At the tip of each drone arm, two of these hold the motor to a carbon tube of 45 mm, with 2 mm walls: one above it, one below. Datum: tube axis under the motor's centre; x outward along the arm, z away from the tube.

- Motor: foot at z 30, four M6 threads at (±22, ±31), with screws coming through from below.
- Below the tube, an antenna or a spray head hangs on M4 at (0, ±29), z 30.
- A plastic guard is screwed from each side, M4, at y ±40, z 8.
- Tube openings: on top, 22 mm round at x -26 for the motor's leads; below, 36 × 24 mm at x -4 for cable and hose. A 6.1 mm hole at x 24, top and bottom, is there for location.

The rotor lifts 290 N and twists with 18 N m. The tube must not be crushed. One shape for both places: 160,000 a year.

At 160,000 a year it is a die casting, in A380, used as upper and lower half alike.

Squeezing a slotted carbon tube would crack it. So the halves meet face to face, and the four M6 pull straight through solid bosses from one to the other. The tube lies in a bore 0.1 mm larger in radius and is bonded there over 80 mm. The lower half carries the lift: 290 N on 45 × 80 mm, less a slot of 48 × 24 mm, is only 0.12 MPa. A 6 mm peg in the bore enters the tube's hole and sets the angle while the adhesive cures.

The shell round the tube is 2.5 mm thick. Cross ribs, 3.4 mm thick where the halves meet and 2.4 mm at z 30, brace the bosses: the one at x 22 runs from boss to boss, while the one at x -22 is cut by the slot and ties its bosses only to the shell. A post on each side carries the guard's screw out to y 40.

One slot, 48 × 24 mm and centred at x -11, serves both the leads above and the cable and hose below, which is what lets one casting do both jobs.

The model, in build123d:

```python
"""Motor clamp."""

from functools import cache
from math import radians, sin, tan
from build123d import *

X, Y, Z = Vector(1, 0, 0), Vector(0, 1, 0), Vector(0, 0, 1)
BOTH = (-1, 1)
CUT = Mode.SUBTRACT
TUBE_D, TUBE_WALL, GLUE = 45, 2, 0.1
CLAMP_L, CLAMP_H = 80, 30
PEG_X, PEG_D = 24, 6  # the halves are screwed face to face, with the tube bonded between them in epoxy; a peg in each clocks it
MOTOR_SCREWS = [(a * 22, b * 31) for a in BOTH for b in BOTH]
HANGER_Y, GUARD_SEAT, GUARD_SCREW_Z = 29, 40, 8
PITCH = {2.5: 0.45, 3: 0.5, 4: 0.7, 5: 0.8, 6: 1, 8: 1.25, 16: 1.5}


def outline(*corners):
    """A face through corners (x, y), or (x, y, radius) where they are rounded."""
    if sum(a[0] * b[1] - a[1] * b[0] for a, b in zip(corners, corners[1:] + corners[:1])) < 0:
        corners = corners[::-1]
    points, stops, edges = [Vector(c[0], c[1]) for c in corners], [], []
    for k, (corner, p) in enumerate(zip(corners, points)):
        back, on = (points[k - 1] - p).normalized(), (points[(k + 1) % len(points)] - p).normalized()
        r, half = corner[2] if len(corner) > 2 else 0, radians(back.get_angle(on)) / 2
        stops.append((p + back * (r / tan(half)), p + on * (r / tan(half))))
        if r:
            edges.append(Edge.make_three_point_arc(stops[-1][0], p + (back + on).normalized() * (r / sin(half) - r), stops[-1][1]))
    face = Face(Wire(edges + [Edge.make_line(a[1], b[0]) for a, b in zip(stops, stops[1:] + stops[:1])]))
    return face if face.normal_at().Z > 0 else -face


def rounded(x, y, length, width, r):
    return [(x + a * length / 2, y + b * width / 2, r) for a, b in ((-1, -1), (1, -1), (1, 1), (-1, 1))]


def oblong(x, y, length, width, r=0):
    return outline(*rounded(x, y, length, width, r))


def prism(face, start, end, draft=0, on=Plane.XY):
    """The face, drawn on a plane, from start to end along its normal; it narrows by the draft on its way."""
    rise = Z * abs(end - start)
    solid = Solid.extrude_taper(face, rise, draft) if draft else Solid.extrude(face, rise)
    return (solid if end > start else solid.mirror(Plane.XY)).moved(on.location * Pos(0, 0, start))


def round_bar(at, along, d, length, draft=0):
    """A boss, pin or cored hole that narrows by the draft on its way."""
    on = Plane(at, z_dir=along)
    return Solid.make_cone(d / 2, d / 2 - length * tan(radians(draft)), length, on) if draft else Solid.make_cylinder(d / 2, length, on)


def turned(*corners, at=(0, 0, 0)):
    """Corners (radius, z) revolved about z."""
    return Solid.revolve(outline(*corners).moved(Plane.XZ.location), 360, Axis.Z).moved(Pos(at))


def block(x0, x1, y0, y1, z0, z1):
    return Solid.make_box(abs(x1 - x0), abs(y1 - y0), abs(z1 - z0), Plane((min(x0, x1), min(y0, y1), min(z0, z1))))


def pair(solid, about=Plane.XZ):
    return [solid, solid.mirror(about)]


def plain(at, along, d, depth):
    return {"at": tuple(Vector(at)), "along": tuple(along), "d": d, "depth": depth}


def tapped(at, along, size, depth):
    return plain(at, along, round(size - PITCH[size], 2), depth + 3 * PITCH[size] + 0.3 * size) | {"tap": size, "tap_depth": depth}


def drilled(holes):
    """What drill, reamer and tap take out; a hole's depth counts to the drill's point."""
    tools = []
    for h in holes:
        r, depth = h.get("ream", h["d"]) / 2, h["depth"]
        mouth = [(r, h["tap_depth"]), (h["tap"] / 2, h["tap_depth"]), (h["tap"] / 2, -1)] if "tap" in h else [(r, -1)]
        tools.append(turned((0, -1), (0, depth), (r, depth - 0.6 * r), *mouth).moved(Plane(h["at"], z_dir=h["along"]).location))
    return tools


def clamp_holes():
    holes = [plain((x, y, CLAMP_H), -Z, 6.6, CLAMP_H + 3) for x, y in MOTOR_SCREWS]
    holes += [tapped((0, s * HANGER_Y, CLAMP_H), -Z, 4, 9) for s in BOTH]
    return holes + [tapped((0, s * GUARD_SEAT, GUARD_SCREW_Z), Y * -s, 4, 9) for s in BOTH]


def clamp_slot():
    return prism(oblong(-11, 0, 48, 24, 8), CLAMP_H + 1, 15, 2)


def clamp_cores():
    return [round_bar((x, y, CLAMP_H), -Z, 6, CLAMP_H, 1.5) for x, y in MOTOR_SCREWS]


@cache
def clamp_casting():
    """Half of the ribbed clamp at the tube's end: one carries the motor, the other what hangs below."""
    r = TUBE_D / 2 + GLUE
    with BuildPart() as clamp:
        add(round_bar((-CLAMP_L / 2, 0, 0), X, 2 * r + 5, CLAMP_L))
        add(block(-CLAMP_L / 2, CLAMP_L / 2, -32, 32, 0, 3.5))
        add(prism(oblong(0, 0, CLAMP_L, 64, 5), 0, CLAMP_H, 1.5), mode=Mode.INTERSECT)
        add([round_bar((x, y, 0), Z, 12.5, CLAMP_H, 1) for x, y in MOTOR_SCREWS])
        add([prism(oblong(x, 0, 3.4, 2 * y), 0, CLAMP_H, 1) for x, y in MOTOR_SCREWS if y > 0])
        add(pair(prism(oblong(0, GUARD_SEAT - 10, 8.6, 19.8, 1.5), 0, CLAMP_H, 0.6)))
        add(round_bar((-CLAMP_L, 0, 0), X, 2 * r, 2 * CLAMP_L), mode=CUT)
        add(round_bar((PEG_X, 0, r + 0.5), -Z, PEG_D, TUBE_WALL + 0.5, 1))
        add([clamp_slot(), *clamp_cores()], mode=CUT)
        split(bisect_by=Plane.XY)
    return clamp.part


with BuildPart() as clamp:
    add(clamp_casting())
    add(drilled(clamp_holes()), mode=CUT)

result = clamp.part
```
